A navigation scanner has to look over the pallet load, so it needs a stiff post on the truck's roof. Heights run from the post's foot.

The foot stands on a steel plate with a 68.8 mm opening. Under it the roof has a 30 mm cable hole, centred 10 mm behind the post's axis. The scanner's housing sits on the top end, at 992.5 mm; allow 4 kg for it with scanner and lamps. A camera and a lamp are carried on the front, and their leads leave the post forward through bushes for 16 mm holes at 735.5 and 924.5 mm. Three leads of 4 to 6 mm come up from below and must be hidden. Near the top a plastic cowl surrounds the post and leaves room for 77 mm across.

People will hold on to it: allow 200 N at the top in any direction. Its lowest natural frequency should stay above 15 Hz, or the scans smear. 400 a year.

Stiffness and hidden leads both point to a round tube, equally stiff in every direction. I saw it from S235 tube, 76.2 mm outside with a 3.2 mm wall and 992.5 mm long. The 69.8 mm bore spans the offset cable hole, so the leads rise straight in.

A 200 N pull at the top gives 200 N m at the foot and 200,000 / 12,900 = 16 MPa. The top moves 0.6 mm. With 4 kg on it and a rigid foot, the tube swings at about 38 Hz. The plate below will lower that, which is why I keep more than twice the 15 Hz asked. Strength alone would allow a thinner tube.

Both ends are cut square, for welding to the foot plate and for a plug under the housing. The only other work is two 16 mm holes in the front for the lead bushes. They lie high up, where bending is low.

The model, in CadQuery:

```python
"""Mast."""

import cadquery as cq

T10 = 9.53
TUBE_WALL = 3.2
ROOF_Z = 663
MAST_D = 76.2
MAST_TOP = 1665
MAST_Z = ROOF_Z + T10
COWL_Z = 1432
SPOT_Z = 1597

MAST_CABLE_HOLES = (SPOT_Z, COWL_Z - 24)

cable_holes = (
    cq.Workplane("XZ", origin=(0, -MAST_D / 2, 0))
    .pushPoints([(0, z - MAST_Z) for z in MAST_CABLE_HOLES])
    .circle(16 / 2)
    .extrude(-8)
)

mast = (
    cq.Workplane("XY")
    .circle(MAST_D / 2)
    .circle(MAST_D / 2 - TUBE_WALL)
    .extrude(MAST_TOP - MAST_Z)
    .cut(cable_holes)
)

result = mast
```
